The end cover of an air cylinder keeps the pressure in and stops the piston when the valve is open. Heights count from the barrel's end face, outward.

- Barrel: 70 × 84 mm outside, 64 mm mouth. A 1.5 mm O-ring lies in its end face, in a recess 67.6 mm wide, and needs a flat surface against it.
- Air hole in the barrel's wall: from -3.5 to -5.5, to stay open.
- Piston: must stop at -2. Its end face is a ring, 22 to 39 mm across, landing with 2,100 N. An 8 mm rod tip stands up to 1.5 mm beyond it.
- Tie rods: M6 threads on a 56.5 mm square, ends at -0.3; the screw heads are 12 mm wide.
- Pressure: 7 bar.
- It comes off whenever the piston is adjusted, and must centre itself again.
- Ambient air, 180 °C during bakes.
- 1,000 a year.

The cover is a flat plate with a low boss, milled from 6061. The boss is 63.85 mm across, so it centres in the 64 mm mouth. It is 2 mm high, which puts the piston's stop where it is wanted and stays 1.5 mm short of the air hole. A 12 mm pocket, 2 mm deep, clears the rod tip, so the piston lands on its ring and not on the rod.

The plate is 4 mm thick. Taken as a 4 mm disc supported at the screws, 40 mm out, and loaded all over, the air bends it at 1.24 × 0.7 × 40² / 4² = 87 MPa; 6061-T6 yields at about 240 MPa. The boss makes most of the middle 6 mm thick, where the piston lands.

The outline follows the barrel's 70 × 84 mm. Its corners are cut by 12 mm and rounded, which still leaves 6 mm from each screw's axis to the edge, enough for a 12 mm head. The four holes are 6.6 mm, so the boss alone sets the position.

The model, in CadQuery:

```python
"""Cover."""

import cadquery as cq

CLEAR = {2: 2.4, 3: 3.4, 4: 4.5, 6: 6.6, 8: 9}
CYL_W = 70
CYL_H = 84
COVER_T = 4
COVER_BEVEL, COVER_ROUND = 12, 6
SHAFT_PITCH = 56.5
SHAFTS = [(i * SHAFT_PITCH / 2, j * SHAFT_PITCH / 2) for i in (-1, 1) for j in (-1, 1)]
REGISTER_H = 2
REGISTER_PLAY = 0.15
CYL_MOUTH = 64
ROD_D = 12

cover = (
    cq.Workplane("XY")
    .rect(CYL_W, CYL_H)
    .extrude(COVER_T)
    .edges("|Z")
    .chamfer(COVER_BEVEL)
    .edges("|Z")
    .fillet(COVER_ROUND)
)

register = (
    cq.Workplane("XY")
    .circle((CYL_MOUTH - REGISTER_PLAY) / 2)
    .circle(ROD_D / 2)  # room for the rod's tip
    .extrude(-REGISTER_H)
)

result = (
    cover.union(register)
    .faces(">Z")
    .workplane(origin=(0, 0, 0))
    .pushPoints(SHAFTS)
    .hole(CLEAR[6])
)
```
